A robot's joint motor drives its strain wave gear through a hollow shaft that turns at up to 3,430 rpm with 2.4 N m and 174 N of thrust at peak, around a fixed 24 mm cable tube; 1,200 are needed a year. From the joint's mounting seat, two 30 x 42 x 7 mm ball bearings sit at 2 to 9 and 18 to 25 mm, a 30 mm lip seal runs between them and another at 40.5 to 44.5 mm, with its lip at 41.1 to 42.3 mm, and the gear's wave generator has a 30 mm bore, its back face at 30 mm and four M3 screws on a 37 mm circle. Behind the bearings, rotor, brake hub and encoder hub have 29 mm bores, the first two share a 3 x 20 mm key, a circlip holds the stack from −27.5 mm, and the encoder hub ends at −41.5 mm.

The seals' tracks need a hard ground surface, so the shaft is turned from 42CrMo4 tube, hardened and ground. The bore is 25 mm, 0.5 mm clear of the cable tube all round.

From the tail the diameters step up: 28.95 mm for rotor and brake, 30.004 for the rear bearing and seal, 30.010 for the front bearing. All but the front bearing slide freely to their seats. That one has to cross the rear seat, which is 0.004 mm over its bore, so it is warmed by 80 °C first: this opens it by 0.029 mm, and it passes without scoring the seal's track. The wave generator's seat is 29.996 mm, because its centring decides how smoothly the gear runs. A flange 43 mm across and 4 mm thick takes its screws, and a shoulder beside it passes the thrust to the front bearing.

Both ends taper at 30° to 27.5 mm, so the lips aren't cut in assembly. The keyway and the circlip's groove would still cut the seal between the bearings, so they go through it under a thin sleeve, for which the 1 mm step leaves room.

The key is sunk only 1.2 mm, which leaves 0.8 mm of wall. That is thin, but 2.4 N m puts less than 3 MPa of shear even there: 2,400 / (2 × 564 × 0.8).

The part in FreeCAD (millimetres):

```python
"""Elbow shaft."""

import math

import FreeCAD as App
import Part
from FreeCAD import Vector

PLAY = 0.05  # off a pilot's diameter
GRIP, LIGHT_GRIP = 0.01, 0.004  # of the front and the rear bearing on their ground shaft, k5 and js5
CAM_PLAY = 0.004
KEY, KEY_LENGTH, KEY_SUNK = 3, 20, 1.2  # DIN 6885 A, of a small size for the thin hollow shafts
END_TURNS, WEB, TROUGH = 3.5, 5, 3  # the stator's front end turns lie in a trough of the frame's web
BEARING_LIP_THICK = 1  # behind the rear bearing; with a retaining ring before it, that bearing takes the shaft's forward thrust
LIP_LEAD = 30
SHAFT_STEP, BRAKE_HUB = 1, 6.5  # behind the bearings the shaft steps down, so that a fitting sleeve covers keyway and groove on their way through the seal
RETAINER_GROOVE, RETAINER_DEEP = 0.9, 0.6
CAM_SCREWS = 4
DISC_BEHIND = 5.5

flange, reducer, cam = 6, 34, 8
shaft, bore, ramp, hub = 30, 25, 1.25, 25
bearing = ("6806", 42, 7)
stack, brake = 16, 14
collar, cam_screw = 4, 3

# the stations along the axis
output = flange + reducer
cam_seat = output - 2 - cam
web = flange - WEB
located = web + BEARING_LIP_THICK
iron = web + TROUGH - 1 - END_TURNS
step = iron - stack - END_TURNS - 1
core = step - brake
neck = shaft - SHAFT_STEP
tip = output + round(2.7 + ramp / math.tan(math.radians(LIP_LEAD)), 1)
cam_circle = shaft + 7


def polar(r, angle):
    return r * math.cos(math.radians(angle)), r * math.sin(math.radians(angle))


def circle_of(d, count):
    """Evenly spaced places on a circle; the pattern straddles +X."""
    return [polar(d / 2, 180 / count + 360 * i / count) for i in range(count)]


def chamfered(corners):
    """An outline in which each corner that has a third number is chamfered by it."""
    points = []
    for before, corner, after in zip(corners[-1:] + corners[:-1], corners, corners[1:] + corners[:1]):
        if len(corner) == 2:
            points.append(corner)
            continue
        for toward in (before, after):
            share = corner[2] / math.dist(corner[:2], toward[:2])
            points.append((corner[0] + (toward[0] - corner[0]) * share, corner[1] + (toward[1] - corner[1]) * share))
    return points


def turned(corners):
    """A piece that is turned about Z, from its closed outline of straight edges: (radius, z)."""
    points = [Vector(r, 0, z) for r, z in chamfered(corners)]
    outline = Part.Face(Part.makePolygon(points + points[:1]))
    return outline.revolve(Vector(0, 0, 0), Vector(0, 0, 1), 360)


def band(bore, outside, low, high):
    """A plain ring."""
    return turned([(bore / 2, low), (outside / 2, low), (outside / 2, high), (bore / 2, high)])


# From the tail: the neck for brake and rotor, the rear bearing's seat with the seal's track,
# and the front bearing's seat, each larger than the last; then the cam's seat.
neck_r, track_r, seat_r, slide_r = (d / 2 for d in (neck - PLAY, shaft + LIGHT_GRIP, shaft + GRIP, shaft - CAM_PLAY))
bore_r, end_r, shoulder_r, collar_r = bore / 2, shaft / 2 - ramp, shaft / 2 + 1.2, shaft / 2 + 6.5
slope = math.tan(math.radians(LIP_LEAD))
tail, front, under = core - DISC_BEHIND - 1, hub - bearing[2], cam_seat - collar
blank = turned([
    (bore_r, tail, 0.3),
    (end_r, tail),
    (neck_r, tail + (neck_r - end_r) / slope),
    (neck_r, located - (track_r - neck_r) / slope),
    (track_r, located),
    (track_r, front - 1),
    (seat_r, front),
    (seat_r, hub),
    (shoulder_r, hub),
    (shoulder_r, under),
    (collar_r, under, 0.3),
    (collar_r, cam_seat, 0.3),
    (slide_r, cam_seat),
    (slide_r, tip - (slide_r - end_r) / slope),
    (end_r, tip),
    (bore_r, tip, 0.3),
])

groove = band(neck - 2 * RETAINER_DEEP, shaft, step - BRAKE_HUB - RETAINER_GROOVE, step - BRAKE_HUB)

# The floor of the keyway, under rotor and brake hub.
key_floor = neck / 2 - KEY_SUNK
key_low = step - 5
key_high = key_low + KEY_LENGTH
r = KEY / 2
a = Vector(key_floor, -r, key_low + r)
b = Vector(key_floor, r, key_low + r)
c = Vector(key_floor, r, key_high - r)
d = Vector(key_floor, -r, key_high - r)
key_outline = Part.Wire([
    Part.Arc(a, Vector(key_floor, 0, key_low), b).toShape(),
    Part.LineSegment(b, c).toShape(),
    Part.Arc(c, Vector(key_floor, 0, key_high), d).toShape(),
    Part.LineSegment(d, a).toShape(),
])
keyway = Part.Face(key_outline).extrude(Vector(KEY, 0, 0))

# The cam's screw holes go right through the collar.
screw_holes = [
    Part.makeCylinder(cam_screw / 2, collar + 1, Vector(x, y, cam_seat), Vector(0, 0, -1))
    for x, y in circle_of(cam_circle, CAM_SCREWS)
]

result = blank.cut(groove).cut(keyway)
for hole in screw_holes:
    result = result.cut(hole)

Part.show(result)
```
